The water tank of a floor robot, 0.45 L, needs a tight top; positions are from the centre of its rear wall's arc. The tank's rim is 2.5 mm wide and follows a 170 mm radius behind, sides at ±127 mm, and a front at 112.3 mm that steps forward to 86 mm between 46 and 113 mm each side and slopes back to 108 mm at the corners; the tank slides in under ribs 2.9 mm above the rim. A silicone fill plug at (126, 72) grips the edge of a 16 mm hole, 2 mm thick, and has a 1.6 mm flange with a tab reaching 12.2 mm from its middle, while a sprung latch, in a 38 mm wide niche in the rear wall that the rim passes in front of, there only 1.8 mm wide and as far forward as 157.7 mm, sends a 12 mm wide hook up through the top between 159.9 and 164 mm and pushes upward with about 2 N; make 100,000 a year, fit to show the water level.

The lid must seal for good, show the water and keep the fill plug below its top face. It is moulded in clear blue ABS, which can be seen through and welded.

- The plate is 2.5 mm thick and follows the tank's outline. A tongue 2 mm deep and 1.25 mm wide sits 0.15 mm inside the wall, so the halves line up for welding. It is left out round the latch.
- The filler is sunk: a 26 mm well leads to a 2 mm floor with the 16 mm hole. That floor hangs 2 mm below the plate, so some air stays under the top unless the tank is tilted while it is filled. The plug's flange ends 0.9 mm below the top, so it cannot catch when the tank slides in, and the well has room for the tab.
- A slot 4.7 x 12.6 mm passes the latch's hook. The plate beside it ends the latch's upward travel.
- An apron hangs 7 mm down at the rear and covers the upper part of the latch's niche.

The part in build123d (millimetres):

```python
"""Tank lid. z = 0 is the floor under the robot, 62 mm below the tank's rim; x points to the rear."""

from math import cos, radians, sin
from build123d import *

CUT = Mode.SUBTRACT
SIDES = LEFT, RIGHT = -1, 1
O = (0, 0)
DRAFT = 0.6  # on deep walls and ribs
TANK_R = 170
TANK_HALF = 127
TANK_TOP = 64.5
TANK_FRONT = 112.3
TANK_WING_X, TANK_WING_Y, TANK_CORNER, TANK_WALL, FILLER, FILLER_D = 86, (46, 113), 4.5, 2.5, (126, 72), 16
TANK_SEAM = TANK_TOP - TANK_WALL
LATCH_X = 164
LATCH_HALF = 19
LATCH_Z = (32, 53)
LATCH_NOSE = LATCH_X - 4.1  # front edge of the latch's hook


def polar(r, angle, centre=O):
    return centre[0] + r * cos(radians(angle)), centre[1] + r * sin(radians(angle))


def paired(*spots):
    """Each place and its mirror image, left first."""
    return [(x, side * y) for x, y in spots for side in SIDES]


def rect(x0, x1, y0, y1, r=0):
    with BuildSketch() as sketch:
        with Locations(((x0 + x1) / 2, (y0 + y1) / 2)):
            RectangleRounded(abs(x1 - x0), abs(y1 - y0), r) if r else Rectangle(abs(x1 - x0), abs(y1 - y0))
    return sketch.sketch


def discs(d, *spots):
    with BuildSketch() as sketch:
        with Locations(*(spots or [O])):
            Circle(d / 2)
    return sketch.sketch


def outline(*corners, r=0):
    """A closed figure; a corner marked "arc" is a point on the arc between its neighbours."""
    rows = zip([corners[-1], *corners], corners, [*corners[1:], corners[0]])
    edges = [Edge.make_three_point_arc(a, b[:2], c) if "arc" in b else Edge.make_line(b, c) for a, b, c in rows if "arc" not in c]
    with BuildSketch() as sketch:
        make_face(edges)
        if r:
            fillet(sketch.vertices(), r)
    return sketch.sketch


def sector(r0, r1, a0, a1):
    mid = (a0 + a1) / 2
    return outline(polar(r0, a0), polar(r1, a0), (*polar(r1, mid), "arc"), polar(r1, a1), polar(r0, a1), (*polar(r0, mid), "arc"))


def blended(sketch, r, *spots):
    """The sketch with the corner nearest to each spot rounded, or all its corners."""
    with BuildSketch() as plan:
        add(sketch)
        fillet([plan.vertices().sort_by_distance(spot)[0] for spot in spots] or plan.vertices(), r)
    return plan.sketch


def prism(sketch, start, end, draft=DRAFT, plane=Plane.XY):
    """The sketch extruded from level start to level end, narrowing by draft on the way."""
    solids = []
    for face in sketch.faces():
        solid = Solid.extrude(face, (0, 0, end - start))
        if draft:
            sides = [side for side in solid.faces() if abs(side.normal_at().Z) < 0.5]
            solid = solid.draft(sides, Plane.XY, draft if end > start else -draft)
        solids.append(plane.offset(start).location * solid)
    return solids[0] if len(solids) == 1 else Part(solids)


def pad(sketch, start, end, draft=DRAFT, plane=Plane.XY):
    add(prism(sketch, start, end, draft, plane).solids())


def pocket(sketch, start, end, draft=DRAFT, plane=Plane.XY):
    add(prism(sketch, start, end, draft, plane).solids(), mode=CUT)


def holes(d, spots, start, end, plane=Plane.XY):
    pocket(discs(d, *spots), start, end, 0, plane)


def tank_bay_plan(gap=0):
    half = [(TANK_FRONT - gap, TANK_WING_Y[0] - gap), (TANK_WING_X - gap, TANK_WING_Y[0] - gap), (TANK_WING_X - gap, TANK_WING_Y[1] + gap / 2),
            (108 - gap / 3, TANK_HALF + gap), (185, TANK_HALF + gap)]
    plan = outline(*half, *[(x, -y) for x, y in reversed(half)])
    return blended(blended(plan, TANK_CORNER - gap, *paired(half[0])), TANK_CORNER + gap, *paired(*half[1:3]))


def tank_plan(inset=0):
    return tank_bay_plan(-inset) & discs(2 * (TANK_R - inset))


with BuildPart() as lid:
    pad(tank_plan(), TANK_SEAM, TANK_TOP, 0)
    tongue = tank_plan(TANK_WALL + 0.15) - tank_plan(TANK_WALL + 1.4) - rect(LATCH_X - 6, 180, -LATCH_HALF - 3, LATCH_HALF + 3)
    pad(tongue, TANK_SEAM, TANK_SEAM - 2, 0)
    pad(sector(TANK_R - 2.1, TANK_R - 0.2, -6.2, 6.2), TANK_SEAM, LATCH_Z[1] + 2)  # apron over the latch
    pocket(rect(LATCH_NOSE - 0.3, LATCH_X + 0.3, -6.3, 6.3), TANK_SEAM, TANK_TOP, 0)
    # sunken filler
    pad(discs(FILLER_D + 14, FILLER), TANK_SEAM, TANK_SEAM - 2, 0)
    holes(FILLER_D + 10, [FILLER], TANK_TOP, TANK_SEAM)
    holes(FILLER_D, [FILLER], TANK_SEAM - 2, TANK_TOP)

result = lid.part
```
